Design the soft body of a vacuum cup that picks up flat, smooth sheet. It is formed round a metal core and stays on it for good. Zero is the core's front face; plus is toward the sheet.

The core:
- flange 55 mm across, from 0 to -4 mm, with eight 4 mm through holes on a 33 mm circle, the first at 22.5 degrees
- collar 28 mm across, from -4 to -10.4 mm
- spanner hexagon behind -10.4 mm, to stay clear
- air port in the front face, which stays bare inside 28 mm diameter

The duty:
- 28 kg hanging level or 14 kg upright, at 60 kPa, both as static loads and the upright one on clean, dry sheet only; these may be at most half and a quarter of vacuum times free rim area
- 750 N proof pull along the axis
- at least 10 mm of height difference taken up, with the air path open at the end
- 500,000 picks, indoors, 0 to 50 °C

Room: 22 mm in front of zero, and a 130 mm circle even when pressed flat. Output is 3,000 a year.

Twice 275 N at 60 kPa needs about 9,160 mm², hence a 108 mm rim. The rim stands at 15.6 mm and the cleats at 4.2 mm, so the lip gives 11.4 mm of travel.

The rim's area does not give a twofold reserve against pull-off. The lip draws in under load, and a dry plate comes off at about 345 N, an oily one at 310 N. Lifted at 5 m/s², 28 kg pulls with 415 N, so such a lift needs two cups, as does any job that asks for twice the load as pull-off. Upright, 14 kg pulls with 137 N and clean, dry sheet slips at 160 to 285 N; oily sheet must be carried level.

Silicone of Shore A 50 lets the lip lie down under an estimated 70 N. The lip thins from about 8 mm at the root to a 2.4 mm rounded rim. The foot of the step at its root opens at each pick, so it has a 1 mm radius; its life is to be tested.

Two rings of 3 mm cleats keep the sheet off the port, and four 5 mm channels through them leave 60 mm² for air.

Behind the flange a sloping pad reaches back to -10.4 mm. It takes the 750 N at about 0.45 MPa, and the rubber runs through the eight holes to join the floor.

The body is moulded round the primed core in a two-part tool that parts at the rim's widest line, so the sealing face has no seam.

The model, in CadQuery:

```python
"""Cup."""

from math import cos, hypot, radians, sin, tan
import cadquery as cq

RIM_D = 108.0
HEIGHT = 33.0
COLLAPSED_HEIGHT = 21.6  # with the lip flat and the work on the cleats
RIM_R = 1.2  # the rim is a full round
FACE_SLOPE = 28.0  # of the sealing face
BACK_SLOPE = 46.0  # of the domed back where it leaves the rim
RECESS_D = 61.0  # step between lip and floor
RECESS_DRAFT = 5.0
RECESS_EDGE_R = 1.0
RECESS_ROOT_R = 1.0  # between step and floor, where the lip hinges at every pick
SKIN = 1.2  # floor over the insert's face
CLEAT_H = 3.0
INNER_CLEAT = (28.0, 38.0)  # inside and outside diameter; the insert is bare within it
OUTER_CLEAT = (45.0, 56.0)
CHANNELS = 4
CHANNEL_W = 5.0
CHANNEL_RUN_OUT = 0.5  # past the outer cleats, short of the step's root
HUB_D = 69.3
HUB_T = 6.0  # from the floor to the hub's back edge
HUB_WALL_H = 2.0  # from that edge to the lip
HUB_DRAFT = 2.0
HUB_R = 1.0  # edges and roots of the hub
PAD_D = 63.0  # foot of the raised pad that covers the flange
PAD_DRAFT = 45.0
FLANGE_D = 55.0  # buried under the floor
FLANGE_T = 4.0
FLANGE_CHAMFER = 0.5
COLLAR_D = 28.0  # the mould closes on its shoulder
COLLAR_R = 0.4  # between collar and flange
HEX_H = 7.0
ANCHORS = 8  # holes that key the floor to the hub, two under each inner cleat
ANCHOR_D = 4.0
FLOOR_Z = SKIN
INSERT_L = COLLAPSED_HEIGHT - FLOOR_Z - CLEAT_H
PARTING_Z = HEIGHT - INSERT_L - RIM_R
HUB_Z = FLOOR_Z - HUB_T
PAD_Z = HEX_H - INSERT_L
ANCHOR_R = sum(INNER_CLEAT) / 4
ANCHOR_START = 180 / ANCHORS


def on_rim(angle):
    """Radius and level of the point on the rim's round that looks that way."""
    return RIM_D / 2 - RIM_R + RIM_R * cos(radians(angle)), PARTING_Z + RIM_R * sin(radians(angle))


def drafted(point, z, draft):
    """Where a wall that runs down from a point, leaning toward the axis, reaches level z."""
    return point[0] - (point[1] - z) * tan(radians(draft)), z


def corners(section, *points):
    """The section's corners at these points."""
    return [min(section.Vertices(), key=lambda v: hypot(v.X - x, v.Z - z)) for x, z in points]


def insert_blank():
    """The room the insert takes up in the cup, its port filled."""
    # Collar and flange
    blank = (
        cq.Workplane("XZ")
        .moveTo(0, 0)
        .lineTo(FLANGE_D / 2 - FLANGE_CHAMFER, 0)
        .lineTo(FLANGE_D / 2, -FLANGE_CHAMFER)
        .lineTo(FLANGE_D / 2, FLANGE_CHAMFER - FLANGE_T)
        .lineTo(FLANGE_D / 2 - FLANGE_CHAMFER, -FLANGE_T)
        .lineTo(COLLAR_D / 2 + COLLAR_R, -FLANGE_T)
        .tangentArcPoint((-COLLAR_R, -COLLAR_R))
        .lineTo(COLLAR_D / 2, PAD_Z)
        .lineTo(0, PAD_Z)
        .close()
        .revolve(360, (0, 0, 0), (0, 1, 0))
    )
    # Anchor holes
    anchors = (
        cq.Workplane("XY")
        .polarArray(ANCHOR_R, ANCHOR_START, 360, ANCHORS)
        .circle(ANCHOR_D / 2)
        .extrude(-FLANGE_T)
    )
    return blank.cut(anchors)


def cup_blank():
    """The cup's outer shape, solid where the insert lies."""
    face_tip, back_tip = on_rim(90 + FACE_SLOPE), on_rim(BACK_SLOPE - 90)
    face_root = (RECESS_D / 2, face_tip[1] - (face_tip[0] - RECESS_D / 2) * tan(radians(FACE_SLOPE)))
    step_root = drafted(face_root, FLOOR_Z, RECESS_DRAFT)
    back_root, pad_root = (HUB_D / 2, HUB_Z + HUB_WALL_H), (PAD_D / 2, HUB_Z)
    hub_edge, pad_edge = drafted(back_root, HUB_Z, HUB_DRAFT), drafted(pad_root, PAD_Z, PAD_DRAFT)
    bare_r = INNER_CLEAT[0] / 2
    # Sealing face, floor, hub, back of the lip and rim
    outline = (
        cq.Workplane("XZ")
        .moveTo(*face_tip)
        .threePointArc(on_rim(0), back_tip)
        .tangentArcPoint(back_root, relative=False)
        .lineTo(*hub_edge)
        .lineTo(*pad_root)
        .lineTo(*pad_edge)
        .lineTo(0, PAD_Z)
        .lineTo(0, 0)
        .lineTo(bare_r, 0)
        .lineTo(bare_r, FLOOR_Z)
        .lineTo(*step_root)
        .lineTo(*face_root)
        .close()
    )
    section = cq.Face.makeFromWires(outline.val())
    section = section.fillet2D(RECESS_EDGE_R, corners(section, face_root))
    section = section.fillet2D(RECESS_ROOT_R, corners(section, step_root))
    section = section.fillet2D(HUB_R, corners(section, pad_edge, pad_root, hub_edge, back_root))
    blank = cq.Workplane("XZ").newObject([section]).revolve(360, (0, 0, 0), (0, 1, 0))
    # Two rings of round-topped cleats
    for inside, outside in (INNER_CLEAT, OUTER_CLEAT):
        shoulder_z = FLOOR_Z + CLEAT_H - (outside - inside) / 4
        cleat = (
            cq.Workplane("XZ")
            .moveTo(inside / 2, FLOOR_Z)
            .lineTo(inside / 2, shoulder_z)
            .threePointArc(((inside + outside) / 4, FLOOR_Z + CLEAT_H), (outside / 2, shoulder_z))
            .lineTo(outside / 2, FLOOR_Z)
            .close()
            .revolve(360, (0, 0, 0), (0, 1, 0))
        )
        blank = blank.union(cleat)
    # Air channels through both rings
    channel = cq.Workplane("XY", origin=(0, 0, FLOOR_Z)).box(
        OUTER_CLEAT[1] / 2 + CHANNEL_RUN_OUT, CHANNEL_W, 2 * CLEAT_H, centered=(False, True, False)
    )
    for i in range(CHANNELS):
        blank = blank.cut(channel.rotate((0, 0, 0), (0, 0, 1), i * 360 / CHANNELS))
    return blank


# Room for the insert: the cup wraps its flange and runs through its anchor holes
result = cup_blank().cut(insert_blank())
```
